In an oil-filled underwater thruster this plate joins a motor, a gearhead and the two halves of the housing on one axis. The motor is 48 mm across, with a 22 mm pilot 2 mm high, four M3 threads on a 36 mm circle and a 6 mm shaft that stands 30 mm out of its face. The gearhead is 42 mm square, with the same pilot and M3 screws on a 31 mm square; its collet grips the shaft's last 9 mm. Both housing halves have a 58 mm bore and a 90 mm flange, held by eight M4 screws on a 78 mm circle. Oil must pass from side to side, and sea water must stay out. The propeller's torque peaks at 12 N m. Four are needed a year.

Four parts have to share one axis, so I turn this plate from anodised 6061, working from both sides off the same bore. The shaft stands 30 mm out and the collet wants its end, so motor and gearhead stand 20 mm apart: a 6 mm flange with a 7 mm spigot on each side.

The spigots are 0.06 mm under the housings' bore. Each has a groove 55 mm across, which squeezes a 2 mm O-ring by 25%. A 22 mm bore right through takes both pilots.

The motor's screws are countersunk on the gearhead's side, so that the gearhead sits flat over them. Its own screws go into M3 threads 7 mm deep. At 12 N m each takes 12 / (4 × 0.022) = 136 N sideways. Two 3 mm holes pass the oil.

The model, in build123d:

```python
"""Interface plate."""

import math
from build123d import *

SLIP = 0.06
LEAD_IN = 0.5
MOTOR_PCD = 36
GEAR_HOLES = 31
GEAR_PILOT = 22
POD_BORE = 58
FLANGE_D = 90
FLANGE_PCD = 78
SPIGOT = 7
PLATE_X = 11
PLATE_T = 6
MOTOR_FLANGE = 8
MOTOR_X = PLATE_X - SPIGOT
GEAR_X = PLATE_X + PLATE_T + SPIGOT
PITCH = {3: 0.5, 4: 0.7, 5: 0.8, 6: 1, 8: 1.25, 10: 1, 12: 1.5, 16: 1.5}
CLEARANCE = {3: 3.4, 4: 4.5, 5: 5.5, 6: 6.6, 8: 9, 10: 11}
UP = (0, 0, 1)
DOWN = (0, 0, -1)
SIDES = (-1, 1)


def sin(degrees):
    return math.sin(math.radians(degrees))


def cos(degrees):
    return math.cos(math.radians(degrees))


def seat(at, way=UP, along=None):
    """A place on a face; its z points out of the face."""
    return Plane(origin=at, z_dir=way, x_dir=along).location


def circle_of(pcd, count, z, way=UP, start=0):
    return [seat((pcd / 2 * cos(a), pcd / 2 * sin(a), z), way) for a in (start + k * 360 / count for k in range(count))]


def grid_of(length, width, z, way=UP, at=(0, 0)):
    return [seat((at[0] + i * length / 2, at[1] + j * width / 2, z), way) for i in SIDES for j in SIDES]


def profile(*points, plane=Plane.XZ):
    """A closed outline; a third number chamfers that corner."""
    corners = []
    for k, point in enumerate(points):
        here = Vector(*point[:2])
        ends = [Vector(*points[(k + step) % len(points)][:2]) for step in (-1, 1)]
        corners += [here + (end - here).normalized() * point[2] for end in ends] if len(point) > 2 else [here]
    face = Face(Wire.make_polygon(corners))
    return plane * (face if face.normal_at().Z > 0 else -face)


def annulus(bore, outside, z0, z1, edge=0):
    """The section of a plain ring or, with no bore, a disc."""
    corner = (edge,) if edge else ()
    return profile((bore / 2, z0), (outside / 2, z0, *corner), (outside / 2, z1, *corner), (bore / 2, z1))


def cut_round(seats, *points):
    with Locations(*seats):
        add(Solid.revolve(profile(*points), 360, Axis.Z), mode=Mode.SUBTRACT)


def bore(seats, d, depth, start=-1):
    """A plain hole between two depths under each seat."""
    cut_round(seats, (0, -start), (d / 2, -start), (d / 2, -depth), (0, -depth))


def clear(seats, size, depth):
    bore(seats, CLEARANCE[size], depth + 1)


def countersink(seats, size, depth, sunk=0):
    head, r = 1.12 * size, CLEARANCE[size] / 2
    mouth = [(0, 3), (head, 3), (head, -sunk)] if sunk else [(0, 1), (head + 1, 1)]
    cut_round(seats, *mouth, (r, r - head - sunk), (r, -depth - 1), (0, -depth - 1))


def tap(seats, size, depth, start=0):
    """A blind thread that begins `start` under each seat, with the tap drill's run-out."""
    core, end = (size - PITCH[size]) / 2, -start - depth
    floor = end - 2 * PITCH[size]
    cut_round(seats, (0, 0.5 - start), (size / 2, 0.5 - start), (size / 2, end), (core, end), (core, floor), (0, floor - 0.6 * core))


def gland(bore_d, z, cord=2):
    """An O-ring groove round a spigot: 25% squeeze."""
    revolve(annulus(bore_d - 1.5 * cord, bore_d + 1, z - 0.7 * cord, z + 0.7 * cord), mode=Mode.SUBTRACT)


MOTOR_SCREWS = circle_of(MOTOR_PCD, 4, GEAR_X)
GEAR_SCREWS = grid_of(GEAR_HOLES, GEAR_HOLES, GEAR_X + 6)
FLANGE_SCREWS = circle_of(FLANGE_PCD, 4, PLATE_X - MOTOR_FLANGE, DOWN)
POD_SCREWS = circle_of(FLANGE_PCD, 4, PLATE_X - MOTOR_FLANGE, DOWN, 45)

spigot, aft = (POD_BORE - SLIP) / 2, PLATE_X + PLATE_T
with BuildPart() as plate:
    revolve(profile((GEAR_PILOT / 2, MOTOR_X, LEAD_IN), (spigot, MOTOR_X, LEAD_IN), (spigot, PLATE_X), (FLANGE_D / 2, PLATE_X), (FLANGE_D / 2, aft), (spigot, aft), (spigot, GEAR_X, LEAD_IN), (GEAR_PILOT / 2, GEAR_X, LEAD_IN)))
    for z in (PLATE_X - SPIGOT / 2, aft + SPIGOT / 2):
        gland(POD_BORE, z)
    clear([*FLANGE_SCREWS, *POD_SCREWS], 4, MOTOR_FLANGE + PLATE_T)
    countersink(MOTOR_SCREWS, 3, GEAR_X - MOTOR_X)
    tap(GEAR_SCREWS, 3, 7, start=6)
    bore(circle_of(49, 2, GEAR_X, start=20), 3, GEAR_X - MOTOR_X + 1)  # oil ways

result = plate.part
```
